Electronics on a grass collector sit on a painted steel sheet that slopes at 32 degrees, under a plastic cover. We need the seal between the two, against rain and splashes.

Measured up the slope from the cover's lower edge, the rim is 810 mm wide at 0 and 580 mm at 325 mm, with straight sides and corners of 6 mm radius. The cover's wall is 2.5 mm thick, its sides lean in by 7 degrees, and its screws hold the rim 3.4 mm above the sheet. Steel tabs 30 mm wide stand close inside the sloping sides, two on each, 110 and 290 mm from the lower corner. The sheet ends 5 mm below the lower edge. The cover comes off for service, but the seal should stay. One for each of 200 collectors a year.

The seal has to stay soft, because a thin plastic rim between screws can't press hard. I use closed-cell EPDM foam, 5 mm thick, which the 3.4 mm gap squeezes by about a third. Its adhesive back keeps it on the steel sheet when the cover comes off.

Strips would leave four joints, and water that runs down the slope is dammed at the upper edge and finds the two there. So the seal is one closed frame, cut by laser from sheet, which needs no die for 200 a year.

It is 12 mm wide: 2 mm outside the rim and 10 mm inside. The cover can then sit a little off its place and still land on foam, and the outer 2 mm stays on the sheet at its lower edge.

The tabs stand in the way of that width. Round each I cut a notch 32 mm wide from the inside, which leaves a strip of about 5 mm under the wall, so the sealing line is never broken.

The model, in build123d:

```python
"""Hood seal. Its origin lies on the sheet, midway across and 20 up the slope from the cover's lower edge; x points up the slope and z away from the sheet."""

from functools import cache
from math import atan2, cos, degrees, radians, sin
from build123d import *

SIDES = (-1, 1)  # left, right
UP = (0, 0, 1)


def polar(r, angle, about=(0, 0)):
    return about[0] + r * cos(radians(angle)), about[1] + r * sin(radians(angle))


def bearing_of(a, b):
    return degrees(atan2(b[1] - a[1], b[0] - a[0]))


FOAM_T = 5
COVER_T = 2.5
COVER_EDGE = 6
COVER_LEAN = 7
TAB_W = 30
HOOD_PLAN = [(-20, 405), (305, 290)]


def way_of(place, way=UP):
    return tuple(round(v, 6) for v in (place * Pos(*way)).position - place.position)


def outline(points, plane=Plane.XY):
    """A sketch through corners (x, y) or (x, y, radius)."""
    with BuildSketch() as sketch:
        with BuildLine():
            Polyline(*[p[:2] for p in points], close=True)
        make_face()
        for x, y, r in (p for p in points if len(p) == 3):
            fillet(sketch.vertices().sort_by_distance((x, y, 0))[0], r)
    face = sketch.sketch.face()
    return plane * (face if face.normal_at().Z > 0 else -face)


def both_sides(half):
    """Corners on the side y > 0, followed by their mirror images."""
    return [*half, *[(p[0], -p[1], *p[2:]) for p in reversed(half)]]


def oblong(x0, y0, x1, y1, r=0, plane=Plane.XY):
    return outline([(x, y, r) if r else (x, y) for x, y in ((x0, y0), (x1, y0), (x1, y1), (x0, y1))], plane)


def wall(a, b, lean, z=0):
    """The plane of a cover's wall that stands on the line a to b, with the outside on its left, and leans in."""
    nx, ny = polar(cos(radians(lean)), bearing_of(a, b) + 90)
    return Plane((*a, z), x_dir=(b[0] - a[0], b[1] - a[1], 0), z_dir=(nx, ny, sin(radians(lean))))


def mirrored(plane):
    flip = lambda v: (v.X, -v.Y, v.Z)
    return Plane(flip(plane.origin), x_dir=flip(plane.x_dir), z_dir=flip(plane.z_dir))


def rim_seal(plan, tabs):
    """A foam strip under the rim of a cover with these plan corners, notched round the cover's tabs."""
    rim = outline(both_sides([(*p, COVER_EDGE) for p in plan])).outer_wire()
    extrude(Face(rim.offset_2d(2)), FOAM_T, dir=UP)
    extrude(Face(rim.offset_2d(-10)), FOAM_T, dir=UP, mode=Mode.SUBTRACT)
    for plane, along in tabs:
        extrude([oblong(-TAB_W / 2 - 1, -20, TAB_W / 2 + 1, -0.7, plane=Plane(under_facet(plane, along, s))) for s in SIDES], FOAM_T, mode=Mode.SUBTRACT)


def on_facet(plane, along, height, s=1):
    """A place on a cover's wall: along from its first corner, height up its slope, z outward and x along the rim."""
    spot = Plane(plane.origin + plane.x_dir * along + plane.x_dir.cross(plane.z_dir) * height, x_dir=-plane.x_dir, z_dir=plane.z_dir)
    return (spot if s > 0 else Plane(mirrored(spot).origin, x_dir=-mirrored(spot).x_dir, z_dir=mirrored(spot).z_dir)).location


def under_facet(plane, along, s=1):
    """A place on the floor at the foot of a wall's inner face, with y outward."""
    foot = on_facet(plane, along, 0, s)
    flat = Vector(*way_of(foot)[:2], 0)
    return Plane(foot.position - flat.normalized() * COVER_T / flat.length, x_dir=flat.cross(Vector(UP)), z_dir=UP).location


HOOD_SIDE = wall(*HOOD_PLAN, COVER_LEAN)
HOOD_TABS = (110, 290)


@cache
def make_hood_seal():
    with BuildPart() as part:
        rim_seal(HOOD_PLAN, [(HOOD_SIDE, along) for along in HOOD_TABS])
    return part.part


result = make_hood_seal()
```
